A carved, lacquered horse wags its tail through about 20°, once every two seconds. The tail hangs on a 3 mm pin with a 4.2 x 0.7 head; from that pivot, x points backward, z up and y to the right. The fixed rump piece takes the left half of the joint, with a round end of about 6 mm radius. The tail is driven by a flat steel lever, 1.5 thick and centred on y 0, which must be fixed to it. The lever has a 7.6 hub round the pivot and a 5 wide arm to a 2 mm pin at (4, −1), which reaches to y 4.25. A second arm, as wide, runs to the driving rod's pin at (−12.7, −18.8). If someone holds the tail, the lever brings about 0.47 N m. The tip may reach 100 from the pivot. Indoors; 500 a year.

The tail should read as hair, so I carve it in mahogany, drooping to a tip 80 mm from the pivot, with five grooves a side. They are at most 0.75 deep and fade at root and tip, where the wood is thin. A fine ball cutter finishes them from both sides.

At the pivot the left half is cut away at the middle plane. The lever is glued half its thickness deep in a pocket of its own outline. Hub and arm together aren't round, so the pocket itself resists turning.

The 2 mm pin adds a key in a 2.1 hole. If it took the whole 0.47 N m at its 4.1 mm radius, it would press with 115 N, or 16 MPa over 3.5 mm of wood. That is high across the grain, so I count on pocket and glue to share it. The pivot pin is glued too, its head in a 4.6 counterbore.

The model, in build123d:

```python
"""Tail."""

import math
from build123d import *

PLATE_T = 1.5
PIN_D = 2
PIN_SHORT = 5
KNEE_PIN_D = 3
KNEE_PIN_L = 8.4
TAIL_ROWS = [((-5.4, 0), 0),
             ((-3.7, 3.8), (-3.7, -3.8), 4.4, 2.8), ((1, 5.2), (0.5, -5.4), 5.4, 3), ((7.5, 4.5), (4.3, -8), 5.6, 2.6),
             ((15.5, 2.7), (9, -11.6), 5.9, 2.3), ((24.5, -2), (14.5, -17.8), 6.5, 2.2), ((32.8, -10.8), (20, -27.7), 7, 2.2),
             ((39.5, -19.3), (26.3, -39), 7.3, 2.2), ((46, -25.6), (36, -46.6), 7.2, 2.2), ((53.5, -30.5), (49.5, -49.5), 6.5, 2.2),
             ((61, -33), (61, -47.2), 5.2, 2.2), ((67.5, -34.8), (68.2, -42.7), 3.3, 2.1), ((70.2, -38.3), 0)]
TAIL_HAIR = (5, 0.75)  # grooves a side, and their depth
TAIL_LAP_R = 6.8
TAIL_OPEN = (135, 375)
TAIL_PIN, TAIL_KEY, TAIL_LEVER_HUB, TAIL_LEVER_W = (-12.7, -18.8), (4, -1), 7.6, 5  # the key pin takes the lever's torque into the tail
SMALL_HOLES = (1.6, 2.4, 4.6)
GLUE = 0.1  # play of a glued round seat
FAR = 60  # past every piece's side
UP = (Align.CENTER, Align.CENTER, Align.MIN)


def plus(*points):
    return tuple(map(sum, zip(*points)))


def minus(a, b):
    return a[0] - b[0], a[1] - b[1]


def polar(r, angle):
    return r * math.sin(math.radians(angle)), -r * math.cos(math.radians(angle))


def heading(a, b):
    return math.degrees(math.atan2(b[0] - a[0], a[1] - b[1]))


def turned(p, angle):
    return polar(math.hypot(*p), heading((0, 0), p) + angle)


def carved(rows, count=36, around=32, swells=(), hair=None):
    """A smooth solid, lofted through sections at even steps along the rows."""
    shut = [len(rows[0]) == 2, len(rows[-1]) == 2]
    table = [(*r[0], *r[0], 0, 2.2, 0, r[1]) if len(r) == 2 else (*r[0], *r[1], *r[2:], 0, 0)[:8] for r in rows]
    steps = [max(math.dist(a[:2], b[:2]), math.dist(a[2:4], b[2:4]), abs(a[4] - b[4])) for a, b in zip(table, table[1:])]
    rates = [[(v - u) / h for u, v in zip(a, b)] for a, b, h in zip(table, table[1:], steps)]
    slopes = [rates[0], *([(p * k + q * h) / (h + k) for p, q in zip(a, b)] for a, b, h, k in zip(rates, rates[1:], steps, steps[1:])), rates[-1]]
    for end, closed in zip((0, -1), shut):  # a closed end is round: its edges leave the point in opposite ways
        if closed:
            r = slopes[end]
            dx, dz = 0.55 * (r[0] - r[2]), 0.55 * (r[1] - r[3])
            slopes[end] = [dx, dz, -dx, -dz, 1.15 * r[4], 0, 0, 0]
    first, last = 0.6 * shut[0], sum(steps) - 0.6 * shut[1]
    sections = []
    for i in range(count):
        share = i / (count - 1)
        s, k = first + (last - first) * share, 0
        while k < len(steps) - 1 and s > steps[k]:
            s, k = s - steps[k], k + 1
        t, h = s / steps[k], steps[k]
        row = [(1 + 2 * t) * (1 - t) ** 2 * a + t * (1 - t) ** 2 * h * p + t * t * (3 - 2 * t) * b + t * t * (t - 1) * h * q
               for a, b, p, q in zip(table[k], table[k + 1], slopes[k], slopes[k + 1])]
        sections.append(section(row, around, swells, hair and (hair[0], hair[1] * max(math.sin(math.pi * (share - 0.17) / 0.83), 0) ** 0.5, share)))
    return Solid.make_loft(sections)


def section(row, around, swells, hair):
    xa, za, xb, zb, half, full, taper, out = row
    points = []
    for k in range(around):
        s, c = math.sin(2 * math.pi * k / around), math.cos(2 * math.pi * k / around)
        r = (abs(s) ** full + abs(c) ** full) ** (-1 / full)
        u, v = r * s, r * c
        x, z = (xa + xb + u * (xa - xb)) / 2, (za + zb + u * (za - zb)) / 2
        thick = half * (1 + taper * u)
        for at, length, breadth, slant, height in swells:
            along, across = turned(minus((x, z), at), -slant)
            thick += height * math.exp(-(along / length) ** 2 - (across / breadth) ** 2)
        if hair:
            grooves, depth, share = hair
            thick -= depth * math.cos(math.pi * (grooves / 1.9 * u + 0.2 * math.sin(5 * share + 3 * u))) ** 6
        points.append((x, v * thick - out, z))
    return Wire([Edge.make_spline(points, periodic=True, parameters=list(range(around + 1)))])


def side(out):
    """The side-view plane that lies so far out on the left."""
    return Plane.XZ.offset(out)


def pocket(sketch, start, end, mode=Mode.SUBTRACT):
    extrude(side(start) * sketch, amount=end - start, dir=(0, -1, 0), mode=mode)


def drill(points, d, start, end):
    with Locations(*[side(start).location * Pos(*p) for p in points]):
        Cylinder(d / 2, end - start, align=UP, mode=Mode.SUBTRACT)


def slot(a, b, width):
    with BuildSketch() as sketch:
        SlotCenterPoint(((a[0] + b[0]) / 2, (a[1] + b[1]) / 2), b, width)
    return sketch.sketch


def lap(at, r, start, end):
    """Room for the other half of a lap joint: its round end, and the fan in which it swings."""
    with BuildSketch() as sketch:
        with Locations(at):
            Circle(r)
        Polygon(at, *[plus(at, polar(2 * r, start + (end - start) * k / 6)) for k in range(7)], align=None)
    return sketch.sketch


def tail_lever_shape(play=0):
    with BuildSketch() as sketch:
        Circle(TAIL_LEVER_HUB / 2 + play)
        add([slot((0, 0), pin, TAIL_LEVER_W + 2 * play) for pin in (TAIL_PIN, TAIL_KEY)])
    return sketch.sketch


with BuildPart() as tail:
    add(carved(TAIL_ROWS, 40, 88, hair=TAIL_HAIR))
    pocket(lap((0, 0), TAIL_LAP_R, *TAIL_OPEN), 0, FAR)
    pocket(tail_lever_shape(GLUE), -PLATE_T / 2, 1)
    drill([(0, 0)], KNEE_PIN_D + GLUE, -FAR, FAR)
    drill([(0, 0)], SMALL_HOLES[2], -FAR, -KNEE_PIN_L / 2)
    drill([TAIL_KEY], PIN_D + GLUE, PLATE_T / 2 - PIN_SHORT - 0.1, 1)

result = tail.part
```
